Joins a keyboard tray to the beam of an operator's console. Zero is the middle of the beam's flat underside; x along it, y to the rear, z up (mm).

- The beam is 488 long and 57 deep, aluminium, with M5 threads at x = ±178, y = ±16.
- The tray is 481.9 wide over its side cheeks. Each cheek has two M4 holes, at (y, z) = (20, −37.6) and (−13.8, −41.8), with nuts inside. Its floor ends at y = 30, z = −53.5 and falls 7° to the front.
- Leads with USB plugs come from behind at x = −82 and 150, z = −19.
- An operator leans on the middle of the tray's front edge, at y = −238, with 200 N. Tray and keyboard weigh 4 kg.
- It is in plain view and within reach of hands.
- 120 a year.

Leaning on the tray tips it about the cheek screws with 200 × 0.241 = 48 N m, and its own weight adds 5. On pairs 34 mm apart, that is about 780 N per M4 screw, and the weight itself adds 60. In 3 mm steel the hole sees 840 / (4 × 3) = 70 MPa, so I choose that thickness.

One laser-cut and folded piece of DC01 does the job. Its top lies under the beam on four M5 screws; two cheeks, 52 mm deep, embrace the tray from outside, so in them the load runs in the plane of the sheet. A rear wall closes the gap behind the keyboard. Its two slots of 24 × 10 mm let a USB plug through.

The M5 holes sit close to the cheeks, at x = ±228. About the beam's rear edge, lean and weight make 59 N m, which pulls each front M5 screw with 59 / 2 / 0.0446 = 660 N. With screws at x = ±178, the cheek would hang 65 mm outside them. This would put 43 N m on a strip of 54 × 3.04 mm, or about 520 MPa. DC01 yields at 280 at most, and the rear wall stiffens only the back edge, so I don't count on it. At ±228, 15 mm and about 120 MPa are left, which even the softest DC01 bears, with its 140. I ask the beam's designer to move its four threads from x = ±178 out to ±228; until then this part doesn't fit the beam.

Cheeks flush with the beam's ends would stand 481.9 mm apart inside, exactly the tray's width, and both parts are coated. Four coats of about 0.08 mm would make that 0.3 mm too tight, so the cheeks stand 483 mm apart inside. This leaves the coated tray 0.8 mm of play, which the M4 screws draw up, and each cheek stands 0.5 mm proud of the beam's end.

Cheeks and wall each stop 8 mm short of the corner, so the folds don't collide and no corner needs welding. Hands can reach the lower corners of cheeks and wall, and square ones would scratch them, so they are rounded to 3 mm, and all edges are broken before coating. White powder coating finishes it.

The part in build123d (millimetres):

```python
"""Tray hanger. Under the beam, with a cheek at each end and a wall behind the keyboard."""

from build123d import *

X, Y, Z, ORIGIN = Vector(1, 0, 0), Vector(0, 1, 0), Vector(0, 0, 1), Vector()


def grid(xs, ys, zs):
    """All points with these coordinates; a single number stands for itself."""
    xs, ys, zs = (v if isinstance(v, (list, tuple)) else [v] for v in (xs, ys, zs))
    return [Vector(x, y, z) for x in xs for y in ys for z in zs]


def pair(half, middle=0):
    return (middle - half, middle + half)


HEAVY = 3.04
PLATE_13 = 12.7
CLEAR = {3: 3.4, 4: 4.5, 5: 5.5, 6: 6.6, 8: 9, 10: 11}
HANGER_HALF = 483 / 2 + HEAVY  # 483 between the cheeks, for a tray of 481.9 and the paint on both
BEAM_BOX = (366, 57.15, 101.6)
BEAM_TOP = BEAM_BOX[2] / 2 + PLATE_13
HANGER_SCREWS = grid(pair(228), pair(16), 0)  # close to the cheeks, which would bend the top; the beam's threads go here too
TRAY_AT = Vector(0, 30, -117)
TRAY_SLOPE = 7
TRAY_RELIEF = 8
HANGER_LEADS = grid((-82, 150), 36, -19)
TRAY_SCREW_Y, TRAY_SCREW_Z = (-8, -42), 17
CUT = Mode.SUBTRACT
PLANES, AXES = {"x": Plane.YZ, "y": Plane.XZ, "z": Plane.XY}, {"x": X, "y": Y, "z": Z}


def at(point, way=Z, across=None):
    """A place whose z points along way and whose x points across."""
    if across is None:
        across = Y if abs(way.X) > 0.9 else X
    return Location(Plane(point, x_dir=across, z_dir=way))


def outline(*corners):
    """A polygon of corners (u, v), or (u, v, radius) where it is rounded."""
    with BuildSketch(mode=Mode.PRIVATE) as sketch:
        Polygon(*[c[:2] for c in corners], align=None)
        for u, v, *radius in corners:
            if radius and radius[0]:
                fillet(sketch.vertices().sort_by_distance((u, v, 0))[0], radius[0])
    return sketch.sketch


def slots(length, width, middles, turn=0):
    with BuildSketch(mode=Mode.PRIVATE) as sketch:
        with Locations(*middles):
            SlotOverall(length, width, rotation=turn)
    return sketch.sketch


def pad(sketch, axis, span, mode=Mode.ADD):
    """Extrudes a sketch along an axis; its u and v are the other two axes in their order."""
    extrude(Pos(AXES[axis] * min(span)) * (PLANES[axis] * sketch), abs(span[1] - span[0]), dir=AXES[axis], mode=mode)


def turned(profile, points=(ORIGIN,), way=Z, mode=Mode.ADD):
    """Revolves a closed profile of (diameter, height) or (diameter, height, radius) about way, at each point."""
    with BuildPart(mode=Mode.PRIVATE) as round_body:
        revolve(Plane.XZ * outline(*[(d / 2, *rest) for d, *rest in profile]), Axis.Z)
    with Locations(*[at(p, way) for p in points]):
        add(round_body.part, mode=mode)


def stepped(start, steps, points=(ORIGIN,), way=Z, bore=0, mode=Mode.ADD):
    """A round body from the height start through steps of (diameter, end height)."""
    heights = [start, *(end for _, end in steps)]
    corners = [(d, h) for (d, end), begin in zip(steps, heights) for h in (begin, end)]
    turned([(bore, start), *corners, (bore, heights[-1])], points, way, mode)


def rod(diameter, span, points=(ORIGIN,), way=Z, bore=0, mode=Mode.ADD):
    stepped(span[0], [(diameter, span[1])], points, way, bore, mode)


def drill(diameter, points, way, depth):
    """Holes into the face that looks along way."""
    rod(diameter, (-depth, 0), points, way, mode=CUT)


def folded(path, thickness, axis, span):
    """Sheet folded square along a path, with the metal on the path's right; the inside radius is one thickness."""
    points = [Vector(*p) for p in path]
    ways = [(b - a).normalized() for a, b in zip(points, points[1:])]
    near, far = [], []
    for point, before, after in zip(points, [ORIGIN, *ways], [*ways, ORIGIN]):
        turn = round(before.cross(after).Z)
        other = point + (before + after).cross(Z) * thickness
        near.append((point.X, point.Y, {0: 0, 1: 1, -1: 2}[turn] * thickness))
        far.append((other.X, other.Y, {0: 0, 1: 2, -1: 1}[turn] * thickness))
    pad(outline(*near, *reversed(far)), axis, span)


def tray_place():
    return Pos(TRAY_AT) * Rot(TRAY_SLOPE, 0, 0)


front, rear, drop = -26, HANGER_LEADS[0].Y, -52
cheek_holes = [(tray_place() * Pos(HANGER_HALF, y, TRAY_SCREW_Z)).position + Z * BEAM_TOP for y in TRAY_SCREW_Y]
with BuildPart() as hanger:
    folded([(-HANGER_HALF, drop), (-HANGER_HALF, 0), (HANGER_HALF, 0), (HANGER_HALF, drop)], HEAVY, "y", (front, rear - TRAY_RELIEF))
    folded([(0, 0), (rear, 0), (rear, drop - 2)], HEAVY, "x", pair(HANGER_HALF - TRAY_RELIEF))
    # the free lower corners, in reach of hands; all edges are broken before coating
    fillet([e for e in hanger.edges() if e.length < 2 * HEAVY and e.center().Z < drop + 1], 3)
    pad(slots(24, 10, [(p.X, p.Z) for p in HANGER_LEADS]), "y", (rear - HEAVY, rear), CUT)
    drill(CLEAR[5], HANGER_SCREWS, Z, HEAVY)
    drill(CLEAR[4], cheek_holes, X, 2 * HANGER_HALF)

result = hanger.part
```
